When a car-charging connector is out of use, its mouth has to stay clean and dry (IP54, -25 to +40 C) under a cover that one hand can pull off and that can't be lost. The mouth's shroud is 35 mm long from its rim to a flange, 62.3 mm across at the rim and 63 mm at the flange, with a flat 24.2 mm from its axis; three lock openings pierce it between 6 and 16 mm behind the rim. On the side opposite the flat, the handle has a button with a 4 mm neck, 3.2 mm long, and an 8 mm head, 53 mm behind the rim and 39 mm from the axis, and 30,000 covers are made a year.

Cover, seal and leash can be one piece if the material is soft, so I mould all three in TPE.

The cup is 34.5 mm deep inside and reaches almost to the flange, which covers the lock openings as well as the mouth. Its wall is about 2.3 mm. A bead inside, 1.5 mm wide, grips the shroud with some 0.6 mm of interference. It sits about 22 mm behind the rim, on the unbroken ring behind the openings, so water can't pass round it through them. The bead stands only 0.7 mm out of the round wall, about 2% of the radius, and 1.5 mm out of the flat one, where the cup has more play. Stripping it off the core stretches it by some 2.5% round its length, which TPE takes easily.

A round tab at the cup's edge gives the fingers a hold. The tether is 11 mm wide, at most 2.4 mm thick and about 110 mm long. Pulling the cap clear of the shroud takes some 53 mm, and the rest lets it swing aside. Its eye, about 6 mm, stretches over the 8 mm head and stays behind it.

The model, in build123d:

```python
"""Cap. z = 0 is the cup's open edge, 34.5 mm behind the shroud's rim when the cap is on; z runs toward the cup's floor, and the flat is at +y."""

from math import radians, tan
from build123d import *

DRAFT, CUT = 0.6, Mode.SUBTRACT
SHROUD_R = 31.5
SHROUD_FLAT = 24.2
CAP_R, CAP_FLAT, CAP_H, CAP_WALL, CAP_BEAD, CAP_TAB = 34, 27.5, 37, 2.4, 11, (10, 2.5)
TETHER = [(1, -32, 1.2, 0), (0, -44, 1.2, 0), (-2, -52, -1.5, 0), (-7, -61, 9.5, 0), (-13, -71, 19, 0), (-17, -77, 17, 0),  # x, y, z, twist
          (-13, -100, 23, 15), (-9.9, -118, 24.9, 23), (-9.9, -136, 25.6, 23)]
TETHER_W, TETHER_T, EYE_AT, EYE_D = 11, 2.4, (-9.9, -130.2), 5.6


def rise(outline, z0, z1, at=((0, 0),), draft=DRAFT, mode=Mode.ADD):
    """Drafted bosses, ribs or cored holes that narrow from z0 toward z1. outline: a face, a diameter, or (x size, y size[, radius])."""
    if not isinstance(outline, Face):
        with BuildSketch() as sketch:
            Circle(outline / 2) if not isinstance(outline, tuple) else RectangleRounded(*outline) if len(outline) > 2 else Rectangle(*outline)
        outline = sketch.face()
    outline = outline if outline.normal_at().Z > 0 else -outline
    solid = Solid.extrude_taper(outline, (0, 0, abs(z1 - z0)), draft) if draft else Solid.extrude(outline, (0, 0, abs(z1 - z0)))
    solid = solid if solid.center().Z * (z1 - z0) > 0 else solid.mirror(Plane.XY)
    add([Pos(x, y, z0) * solid for x, y in at], mode=mode)


def dee(radius, flat, corner=5.0):
    """The Type 2 outline: a circle with a flat at +y."""
    with BuildSketch() as sketch:
        Circle(radius)
        split(bisect_by=Plane.XZ.offset(-flat))
        fillet([v for v in sketch.vertices() if v.Y > flat - 0.01], corner)
    return sketch.face()


def strap(width, low, high, rows=TETHER):
    """A band along the tether, its sides upright."""
    corners = ((-width / 2, low), (width / 2, low), (width / 2, high), (-width / 2, high))
    return Solid.make_loft([Wire.make_polygon([(x + u, y, z + v + u * tan(radians(twist))) for u, v in corners]) for x, y, z, twist in rows], ruled=True)


inside = CAP_R - CAP_WALL, CAP_FLAT - CAP_WALL
with BuildPart() as room:
    rise(dee(*inside, 5), 0, CAP_H - 2.5)
    add(Pos(Z=CAP_BEAD) * Solid.extrude(Face(dee(CAP_R, CAP_FLAT).outer_wire(), [dee(SHROUD_R - 0.7, SHROUD_FLAT - 0.7, 6).outer_wire()]), (0, 0, 1.5)), mode=CUT)
with BuildPart() as cap:
    rise(dee(CAP_R, CAP_FLAT, 8), 0, CAP_H, draft=1)
    fillet(cap.edges().group_by(Axis.Z)[-1], 2)
    rise(dee(CAP_R + 0.6, CAP_FLAT + 0.6, 8), 0, 2.5)
    rise(2 * CAP_TAB[0], 0, CAP_TAB[1], [(0, CAP_FLAT)])
    add(strap(TETHER_W, -TETHER_T / 2, TETHER_T / 2))
    with BuildPart(mode=CUT):  # its round end has an eye, which is stretched over the handle's button
        rise((2 * TETHER_W, TETHER_W), 0, CAP_H, [(EYE_AT[0], EYE_AT[1] - TETHER_W / 2 - 1.2)], draft=0)
        rise(TETHER_W + 0.2, 0, CAP_H, [EYE_AT], draft=0, mode=CUT)
        rise(EYE_D, 0, CAP_H, [EYE_AT], draft=0)
    add(room.part, mode=CUT)

result = cap.part
```
